This is the front beam of a roller's towing frame. Positions are from its middle. Two side arms of 25 mm square tube butt against its rear face, centred 522.5 mm out on each side. A removable drawbar lies on its front face with a strip 530 mm long, 30 mm high and 5 mm thick, held by M8 bolts at 50 and 250 mm on each side. Diagonals in the drawbar make it stiff out to the outer bolts. When the roller catches a kerb, the drawbar pulls with 1,250 N, shared equally by the arms, and nothing may bend for good. The whole frame must go on a pallet 1,200 mm long. It is used outdoors; 2,000 a year.

Bending outside the outer bolts sets the section: 625 N × 272.5 mm = 170 Nm. I choose 25 x 2 mm square tube, which gives the arms a face of their own width.

The bolt holes run front to back, through the walls that bending works hardest. With 9 mm holes the section modulus there is about 850 mm³, so the stress is 200 MPa. S235 would leave little margin, so the tube is S355.

It is 1,070 mm long, which brings its ends flush with the arms' outer sides. The ends stay open, so weld gas and water can escape. Sawing and drilling are the only operations. Plain tube can crush under a bolt, so the M8 bolts stay at 15 Nm with thick washers behind.

The part in FreeCAD (millimetres):

```python
"""Cross member, along x from one end at x = 0, so its middle is at x = 535; z runs front to back."""

import FreeCAD as App
import Part
from FreeCAD import Vector

TUBE, TUBE_WALL, TUBE_R = 25, 2, 3
CROSS_L = 1070
M8_HOLE = 9
STRIP_BOLTS = (-250, -50, 50, 250)
CROSS_HOLES = [CROSS_L / 2 + x for x in STRIP_BOLTS]
length = CROSS_L
holes = CROSS_HOLES
hole_d = M8_HOLE


def rounded_bar(side, radius):
    bar = Part.makeBox(length, side, side, Vector(0, -side / 2, -side / 2))
    long_edges = [
        e for e in bar.Edges
        if abs(e.Vertexes[0].X - e.Vertexes[-1].X) > length / 2
    ]
    return bar.makeFillet(radius, long_edges)


bore = rounded_bar(TUBE - 2 * TUBE_WALL, TUBE_R - TUBE_WALL)
bolt_holes = [
    Part.makeCylinder(hole_d / 2, 2 * TUBE, Vector(x, 0, -TUBE))
    for x in holes
]
tube = rounded_bar(TUBE, TUBE_R).cut(bore).cut(bolt_holes)

result = tube
Part.show(result)
```
